- Turns the handwheel's rotation into the travel of a lathe's tail quill.
- It sits in the rear end of the steel quill, in a 26 mm bore with a square floor. The quill is 42 mm outside. The seat's depth can follow the nut, up to 40 mm.
- Screw: steel, M16 × 2, left-hand, so that turning the wheel clockwise drives the quill out.
- Thrust on the work: 1500 N, which presses the nut against the seat's floor.
- On the way back the screw also pushes a stuck taper centre out. This pulls the nut away from the floor.
- Greased monthly, some wood dust.
- 300 a year.

The screw is the dearer part, so the nut should be the one that wears. Phosphor bronze runs well on steel with little grease. It is turned from bar, with the left-hand thread cut in the lathe.

I make it 25 mm long, 12.5 turns of thread. With about 620 mm² of flank, 1500 N gives 2.4 MPa, low enough for a screw that is greased only now and then. The wall outside the thread is 5 mm.

Thrust goes into the seat's floor, but pushing out a centre loads only the fit. A plain press fit is enough. At 26.05 mm in 26, the pressure is around 65 MPa. With a friction of 0.12 that holds some 16 kN, far beyond what the handwheel can pull. So there is no flange, pin or screw, and both ends are simply chamfered.

The model, in OpenSCAD:

```openscad
// Tail feed nut.

$fn = 96;

TAIL_NUT_L = 25;
d = 26.05;
bore = 16;
lead = 0.5;
bore_lead = 0.5;

// A bored cylinder; both ends are chamfered, and so is the bore.
module nut() {
    r0 = d / 2;
    r = bore / 2;
    rotate_extrude()
        polygon([
            [r0 - lead, 0],
            [r0, lead],
            [r0, TAIL_NUT_L - lead],
            [r0 - lead, TAIL_NUT_L],
            [r + bore_lead, TAIL_NUT_L],
            [r, TAIL_NUT_L - bore_lead],
            [r, bore_lead],
            [r + bore_lead, 0]
        ]);
}

nut();
```
